Three upright pressure vessels, each of at most 5 kg, stand on the steel floor of a wheeled machine, and one design of foot should suit them all. One vessel has a flat base 101.6 mm across, which must lie 30 mm above the floor; the other two are 114.3 mm across and end in a dome of 100 mm radius, with a plug 48 mm across that stands 3 mm out of its middle. The floor has M6 threads 70 mm to each side of the vessel's axis. Allow for 1 g sideways when the machine is rolled, acting 200 mm above the floor; 900 are needed a year.

A flat top with a round hole suits both kinds of vessel. A dome settles on the rim of the 70 mm hole and centres itself, while its plug hangs freely through, about 7 mm below the top. The flat base rests on the metal round the same hole.

The foot is a hat folded from 2 mm DC01, 104 mm wide, 110 mm long and 30 mm high. It is welded to its vessel and then painted. Brims of 27 mm have 6.6 mm holes at ±70 mm, far enough out for a spanner to reach the bolts beside the vessel.

At 1 g along its length the foot tips about its end, 55 mm from the bolts, and each bolt is pulled with 49 N × 200 / 55 / 2 = 89 N. This bends the brim over 18 mm. The pull spreads at about 45° from the 10 mm bolt head, so that 10 + 2 × 18 = 46 mm of the brim's length carry it: 89 × 18 / (46 × 2² / 6) = 52 MPa, so 2 mm is ample.

One laser-cut and folded shape for all three places makes 900 a year without a tool of its own.

The model, in CadQuery:

```python
"""Vessel foot."""

import cadquery as cq

BRACKET_T = 2
FOOT_W, FOOT_H, FOOT_BRIM, FOOT_HOLE, FOOT_BOLT = 104, 30, 27, 70, 70
CLEAR = {3: 3.4, 4: 4.5, 5: 5.5, 6: 6.6, 8: 9, 10: 11}


def hat(width, height, brim, length):
    """A hat section along y, standing on z = 0."""
    t = BRACKET_T
    outer, inner, end = width / 2, width / 2 - t, width / 2 + brim
    body = (
        cq.Workplane("XZ")
        .polyline([
            (-end, 0), (-inner, 0), (-inner, height - t),
            (inner, height - t), (inner, 0), (end, 0),
            (end, t), (outer, t), (outer, height),
            (-outer, height), (-outer, t), (-end, t),
        ])
        .close()
        .extrude(length / 2, both=True)
    )

    # Bends: inside radius t, outside radius 2 t
    def at_bend(e):
        return abs(e.Center().x) < outer + t / 2

    def inside(e):
        return t / 2 < e.Center().z < height - t / 2

    body = body.edges("|Y").filter(lambda e: at_bend(e) and inside(e)).fillet(t)
    return body.edges("|Y").filter(lambda e: at_bend(e) and not inside(e)).fillet(2 * t)


foot = (
    hat(FOOT_W, FOOT_H, FOOT_BRIM, FOOT_W + 6)
    .copyWorkplane(cq.Workplane("XY", origin=(0, 0, FOOT_H)))
    .pushPoints([(0, 0)])
    .hole(FOOT_HOLE)
    .pushPoints([(-FOOT_BOLT, 0), (FOOT_BOLT, 0)])
    .hole(CLEAR[6])
)

result = foot
```
